A robot's battery rattles unless something soft sits between it and the hold-down straps. Design that piece.

The battery is 290 mm wide, 126 mm deep and weighs 11 kg. Two steel straps cross its flat top from side to side. Each strap is 24 mm wide, but its edges are bent up, so only the middle 16.2 mm is flat. Between battery and strap there is a gap of 2.85 mm, fixed by the frame. The straps are screwed down hard on the frame and can't be tightened onto the battery.

Count an upward jolt of 1 g beyond the battery's own weight, shared by both straps: 54 N each. The place is dry. The piece stays on the battery when the strap comes off. Two per robot, so 200 a year.

Since the strap can't be tightened, the pad has to make its own pressure by being thicker than the gap. I take 4 mm foam. Squeezed to 2.85 mm it gives up 29 % of its height, which holds the battery down and leaves travel for jolts.

It is a plain strip, 270 × 16 mm, cut from sheet. The width matches the 16.2 mm flat of the strap. The bends curve up from the battery, so foam under them would be squeezed less and hold little. The length stops 10 mm short of the battery's sides, which leaves room to place it by eye. The jolt of 54 N over 270 × 16 = 4,320 mm² is 12.5 kPa. The foam has to push back harder than that at its 29 %, or the battery lifts. Soft upholstery foam gives only about 5 kPa. Medium closed-cell EPDM sponge (ASTM D1056 grade 2A2) gives at least 35 kPa at 25 %, which is 151 N under each strap, so I take that. Whether it keeps its spring over the years is to be tested. It is glued to the battery.

The part in CadQuery (millimetres):

```python
"""Battery pad."""

import cadquery as cq

BATTERY = (290, 126, 203)
STRAP_WIDTH = 24
PAD_T = 4

pad = cq.Workplane("XY").rect(BATTERY[0] - 20, STRAP_WIDTH - 8).extrude(PAD_T)

result = pad
```
